Inside a robot's hollow column a cable harness twists with the shoulder above it. Its lower end must be held still, and the encoders' backup cell needs a place where a hand can reach it from the front.

Datum: the column's axis at the top face of its floor, x forward, z up.

- The floor has two 4.5 mm holes at x = 39, y = ±10.
- The harness is 17 mm thick and crosses from side to side at z = 125, with its centre about 35 mm in front of the axis. It rests on a 3 mm soft pad and pulls with up to 20 N.
- The cell holder is 57 mm long, 17 mm wide and 14.5 mm deep, with two M3 screws 30 mm apart. It stands upright, facing forward, centred at z = 78.
- The motor above ends at z = 203.
- Dry, enclosed space. Yearly need: 1,500.

Two things hang at different heights above one pair of floor holes, so an angle with a tall upright does both jobs. It is laser-cut from 2 mm DC01, bent once with a 2 mm inside radius, and zinc-plated.

The upright is 36 mm wide and 138 mm high, and its front face lies at x = 24. With the 3 mm pad and half the harness, the cable's centre comes to 24 + 3 + 8.5 = 35.5 mm. Two slots of 6 × 2.5 mm at z = 118 and 132 pass a cable tie above and below the harness.

The holder screws into two M3 threads at z = 63 and 93, so it ends below the tie. The foot points forward, 26 mm long, under the holder.

A pull of 20 N loads the foot most across its two screw holes: 20 × 124 / ((36 - 9) × 2² / 6) = 138 MPa. Such sheet yields at roughly 200 MPa.

The part in OpenSCAD (millimetres):

```openscad
// Base cable bracket.

$fn = 96;
eps = 0.01;

CLEAR_M4 = 4.5;
SHEET = 2;
BEND_R = 2;
BOTTOM_RECESS = 5;
TIE_SLOT = [6, 2.5];
TIE_GAP = 14;
BASE_BRACKET = [36, 26, 138];  // width, foot, height
BRACKET_X = 22;  // from the joint's axis
BASE_TIE_Z = 130;
BRACKET_SCREWS = [[39, 10], [39, -10]];
CELL_Z = 83;
HOLDER_SCREWS = [15, -15];
HOLDER_SCREW_D = 3;
SLOT_R = 1;

function arc(centre, r, angles) =
    [for (a = angles) centre + r * [cos(a), sin(a)]];

module rounded_rectangle(size, r) {
    offset(r = r)
        square(size - 2 * [r, r], center = true);
}

// A strip bent from the foot into the upright, drawn as (x, z).
module folded(width, foot, height) {
    outer_r = BEND_R + SHEET;
    centre = [BRACKET_X + outer_r, outer_r];
    step = 90 / 24;

    rotate([90, 0, 0])
        linear_extrude(width, center = true)
            polygon(concat(
                [[BRACKET_X, height]],
                arc(centre, outer_r, [180 : step : 270]),
                [[BRACKET_X + foot, 0], [BRACKET_X + foot, SHEET]],
                arc(centre, BEND_R, [270 : -step : 180]),
                [[BRACKET_X + SHEET, height]]
            ));
}

// Places a 2D cutout through the bracket's upright, at height z.
module through_upright(z) {
    translate([BRACKET_X - eps, 0, z])
        rotate([90, 0, 90])
            linear_extrude(SHEET + 2 * eps)
                children();
}

difference() {
    folded(BASE_BRACKET[0], BASE_BRACKET[1], BASE_BRACKET[2]);

    for (at = BRACKET_SCREWS)
        translate([at[0], at[1], -eps])
            cylinder(d = CLEAR_M4, h = SHEET + 2 * eps);

    for (side = [1, -1])
        through_upright(BASE_TIE_Z - BOTTOM_RECESS + side * TIE_GAP / 2)
            rounded_rectangle(TIE_SLOT, SLOT_R);

    for (z = HOLDER_SCREWS)
        through_upright(CELL_Z - BOTTOM_RECESS + z)
            circle(d = HOLDER_SCREW_D);
}
```
